A swinging bail keeps 25 frames inside a wafer cassette and parks outside its side wall when the mouth must be clear. It turns in two 3.2 mm blind holes on one upright axis, the lower opening downward at 4.5 mm above the seat with its floor at 11.5, the upper opening upward at 181.5 with its floor at 173.5; it must stay in them by itself. Parked, its upright part lies in a groove 36.6 mm behind the axis and 5.3 mm outward; closed, it stands 28.3 mm behind and 23.8 mm inward, across frames from 12.5 to 166 mm high. A wedge under the wall stops the bail's lower arm at both places, and beside each a ridge, reaching down to 3.5 mm above the seat about 6 mm from the axis, keeps the arm there until it is pushed past. Mouth down, they load it with 84 N, spread along its height and directed almost at the axis. The yearly number is 1,200, for wet cleanroom use.

The positions parked and closed both lie 37 mm from the axis, so that is the arm length. One 3 mm wire makes the whole bail: a long leg, two arms and two inturned ends. All four corners share a 4.5 mm radius, so one bending tool does them.

The arms run 2.5 and 186 mm above the seat. The lower one has 1 mm of air beneath it and 0.5 mm above, except at the two ridges, where it must dip 0.5 mm to pass and still clears the seat by 0.5 mm. The straight leg covers every frame.

Under 84 N spread over the frames' 153.5 mm, on a span of 183.5 mm between the arms, the moment is about 2,240 N·mm and the stress about 845 MPa. That needs 301 in spring temper, which also resists water.

The ends reach exactly to the hole floors. The bender overbends the corners and bends the long leg slightly too, so the fitted wire pinches the wall between its ends and stays in without a fastener. Both tips have a 0.3 mm chamfer to enter the holes.

CAD program (FreeCAD, mm):

```python
"""Lock wire. Pivot on the z axis, arms along +y."""

import math

import FreeCAD as App
import Part
from FreeCAD import Vector

height = 205
slots, pitch, first_shelf = 25, 6.34, 12.5
slot_w = 4.84
slot_z = [first_shelf + slot_w / 2 + i * pitch for i in range(slots)]
band = 12  # full-thickness bands below and above the cover channel
channel_z = (slot_z[-1] + slot_w / 2 + band, height - band)
step_z = channel_z[0]
wire_d, wire_r, arm = 3, 4.5, 37
wire_z = (2.5, 186)
wire_ends, wire_chamfer = (first_shelf - 1, step_z - 8), 0.3

low, high = wire_ends
points = [
    Vector(0, 0, low),
    Vector(0, 0, wire_z[0]),
    Vector(0, arm, wire_z[0]),
    Vector(0, arm, wire_z[1]),
    Vector(0, 0, wire_z[1]),
    Vector(0, 0, high),
]

# centre line with rounded corners
edges = []
start = points[0]
for before, corner, after in zip(points, points[1:], points[2:]):
    d_in = (corner - before).normalize()
    d_out = (after - corner).normalize()
    arc_start = corner - d_in * wire_r
    arc_mid = corner + (d_out - d_in) * (wire_r * (1 - math.sqrt(0.5)))
    arc_end = corner + d_out * wire_r
    edges.append(Part.LineSegment(start, arc_start).toShape())
    edges.append(Part.Arc(arc_start, arc_mid, arc_end).toShape())
    start = arc_end
edges.append(Part.LineSegment(start, points[-1]).toShape())
path = Part.Wire(edges)

profile = Part.Wire([Part.makeCircle(wire_d / 2, points[0])])
wire = path.makePipeShell([profile], True, False)

# the rims of the two end faces
rims = [
    e for e in wire.Edges
    if any((e.CenterOfMass - end).Length < 0.01 for end in (points[0], points[-1]))
]
wire = wire.makeChamfer(wire_chamfer, rims)

result = wire
Part.show(result)
```
